At the back of a television cabinet, two short legs hold up the ends of the braces that run beneath it. With two a cabinet, 4,000 are needed a year.

Positions are from the floor and from the brace's centreline:

- The leg's front face meets the brace's 18 mm rear edge. The brace takes a cam bolt at a height of 60 mm and 8 mm dowels at 28 and 92.
- The cabinet's floor board is at a height of 120 mm. It reaches 18 mm behind the brace, and nothing may stand out beyond it toward the wall.
- The leg must keep the brace from leaning sideways under the floor board.
- It stands on a knock-in glide, 2 mm high with a 5 mm stem.
- It may carry 800 N.

There are 18 mm between the brace and the floor board's rear edge, so a single 18 mm board fills the space. It is paper-faced MDF, 118 mm high. With the glide below, its upper edge comes up under the floor board and supports it directly.

The leg is 120 mm wide. The brace alone is only 18 mm thick and could lean. Bolted to a wide board that bears against the floor board, it stays upright.

The front face has a 5 mm hole for the cam bolt and two 8 mm dowel holes, all 12 mm deep. The cam itself is in the brace, so the leg needs no large bore. One glide sits under the middle, in line with the brace. The leg is symmetrical, so left and right are the same part.

The model, in OpenSCAD:

```openscad
// Rear leg.

$fn = 96;

BOARD = 18;
BASE_H = 120; // floor to the underside of the carcass
GLIDE_H = 2;
GLIDE_HOLE = 5;
PILLAR_W = 120;
BOLT_HOLE = 5;
DOWEL_HOLE = 8;
FACE_DEPTH = 12;

// heights of the fittings in the brace's seam
CAMS = [60];
DOWELS = [28, 92];

eps = 0.01;

// Holes into the face at y = 0, one at each height.
module face_holes(heights, d) {
    for (z = heights)
        translate([0, -eps, z])
            rotate([-90, 0, 0])
                cylinder(d = d, h = FACE_DEPTH + eps);
}

module leg() {
    difference() {
        translate([-PILLAR_W / 2, 0, GLIDE_H])
            cube([PILLAR_W, BOARD, BASE_H - GLIDE_H]); // as wide as the pillars at the cabinet's front

        // Holes for bolts and dowels in the face that the seam lies on.
        face_holes(CAMS, BOLT_HOLE);
        face_holes(DOWELS, DOWEL_HOLE);

        // Glide hole, up into the bottom edge
        translate([0, BOARD / 2, GLIDE_H - eps])
            cylinder(d = GLIDE_HOLE, h = FACE_DEPTH + eps);
    }
}

leg();
```
